This part hangs the left hip pitch drive of a walking robot under its yaw flange. 100 a year.

Datum: the yaw axis at the flange's underside. The flange is 98 mm across, with four M5 threads at ±18 mm across and ±28 mm fore and aft. Two 4 mm dowels on the centreline, at ±28 mm, stand out 6 mm.

The pitch axis runs across, 62 mm below. The drive's mounting face lies 32 mm inboard. Its output points inboard, and its 100 mm body outboard. It has a collar 69.96 mm across and 6 mm high, and six M5 threads on a 90 mm circle, the first 40° behind the top.

The thigh turns 39.5 mm inboard. At full bend its 12 mm post, which reaches from there to 14 mm inboard, stands 46 mm ahead of the pitch axis and 48 mm above it. The thigh's frame carries on in line with the post to 8 mm outboard, and comes no nearer the yoke.

Peak moments are 163 N m about the pitch axis, 163 about the fore-and-aft axis and 70 about yaw.

The yoke joins a level flange to an upright drive face, so I mill a saddle and a ring in one piece from 7075-T6.

The ring is 6 mm thick to suit the drive's collar. It has a 70 mm bore and a 52 mm outer radius, and its inboard face stays 1.5 mm from the thigh.

The saddle runs 60 mm outboard from the ring. A 101 mm bore clears the drive and leaves 11.5 mm of metal over it. Pitch torque pulls on the screws over 56 mm: 163 / 0.056 / 2 = 1.5 kN each. The fore-and-aft moment has only 36 mm, which gives 2.3 kN each. The dowels take the yaw torque, 1.25 kN apiece.

The screw heads sit 7 mm under the flange, in 9 mm counterbores that open into the drive's bore, so the yoke is bolted up before the drive goes in. The front edge stops 38 mm ahead of the axis, which leaves 2 mm to the thigh's post at full bend.

The model, in CadQuery:

```python
"""Hip yoke left. The origin lies on the yaw axis, 58 mm above the flange's underside; x points outboard, y back and z up."""

import math
import cadquery as cq

HIP_DROP = 120
HIP_DRIVE_D = 100
HIP_DRIVE_NOSE = 6  # the pilot's height, and the thickness of the wall that it is mounted in
HIP_BEARING_OUTSIDE = 80
HIP_SEAL_D = 66
ARM_DRIVE_NOSE = 5
OUTPUT_PROUD = 1.5
YAW_SEAT = -41.5
YAW_FLANGE_T = 10
YOKE_R = 52
YOKE_Y = 38
YOKE_END = 28
FRAME_DOWEL = (4, 12)
YAW_FLANGE_Z = YAW_SEAT - ARM_DRIVE_NOSE - OUTPUT_PROUD
THIGH_IN = 39.5
M5_CLEARANCE = 5.5  # ISO 273
M5_SUNK_HEAD = 11.2  # ISO10642
M5_CAP_BORE = 9


def polar(radius, angle, centre=(0, 0)):
    return centre[0] + radius * math.cos(angle), centre[1] + radius * math.sin(angle)


def make_hip_yoke_left():
    """A saddle under the yaw flange, with the ring that holds the pitch drive."""
    top, seat = YAW_FLANGE_Z - YAW_FLANGE_T, HIP_DRIVE_NOSE + OUTPUT_PROUD - THIGH_IN
    saddle = (
        cq.Workplane("YZ", origin=(seat, 0, 0))
        .polyline([(-YOKE_Y, top), (-YOKE_Y, top - 24), (YOKE_Y - 2, top - 18), (YOKE_Y - 2, top)])
        .close()
        .extrude(YOKE_END - seat)
        .faces("<Z").edges("|X").fillet(1)
    )
    drive_room = (
        cq.Workplane("YZ", origin=(seat, 0, -HIP_DROP))
        .circle((HIP_DRIVE_D + 1) / 2)
        .extrude(YOKE_END - seat)
    )

    # The ring's outline runs tangentially into the saddle's corner and into a hollow
    ring, corner = (0, -HIP_DROP), (YOKE_Y - 2, top)
    hollow, hollow_r = (-YOKE_Y - 9, 40 - HIP_DROP), 9
    du, dv = corner[0] - ring[0], corner[1] - ring[1]
    front = math.atan2(dv, du) - math.acos(YOKE_R / math.hypot(du, dv))
    du, dv = ring[0] - hollow[0], ring[1] - hollow[1]
    back = math.atan2(dv, du) - math.acos(-(hollow_r + YOKE_R) / math.hypot(du, dv))
    wall = (
        cq.Workplane("YZ", origin=(seat - HIP_DRIVE_NOSE, 0, 0))
        .moveTo(*polar(YOKE_R, front, ring))
        .lineTo(*corner)
        .lineTo(-YOKE_Y, top)
        .lineTo(-YOKE_Y, hollow[1])
        .tangentArcPoint(polar(-hollow_r, back, hollow), relative=False)
        .lineTo(*polar(YOKE_R, back, ring))
        .threePointArc((0, -HIP_DROP - YOKE_R), polar(YOKE_R, front, ring))
        .close()
        .moveTo(*ring)
        .circle((HIP_SEAL_D + 4) / 2)
        .extrude(HIP_DRIVE_NOSE)
    )
    yoke = saddle.cut(drive_room).union(wall)

    # Countersunk holes that take the drive's housing
    outer_face = cq.Plane(origin=(seat - HIP_DRIVE_NOSE, 0, -HIP_DROP), xDir=(0, -1, 0), normal=(-1, 0, 0))
    yoke = (
        yoke.copyWorkplane(cq.Workplane(outer_face))
        .polarArray((HIP_DRIVE_D + HIP_BEARING_OUTSIDE) / 4, 90 + 40, 360, 6)
        .cskHole(M5_CLEARANCE, M5_SUNK_HEAD, 90)
    )

    # Screws and dowels of the yaw flange
    screw_holes = cq.Workplane("XY", origin=(0, 0, top)).rarray(36, 56, 2, 2).circle(M5_CLEARANCE / 2).extrude(-8)
    counterbores = cq.Workplane("XY", origin=(0, 0, top - 7)).rarray(36, 56, 2, 2).circle(M5_CAP_BORE / 2).extrude(-20)
    dowel_d, dowel_length = FRAME_DOWEL
    dowel_holes = (
        cq.Workplane("XY", origin=(0, 0, top))
        .pushPoints([(0, -28), (0, 28)])
        .circle(dowel_d / 2)
        .extrude(-(dowel_length / 2 + 1))
    )
    return yoke.cut(screw_holes).cut(counterbores).cut(dowel_holes)


result = make_hip_yoke_left()
```
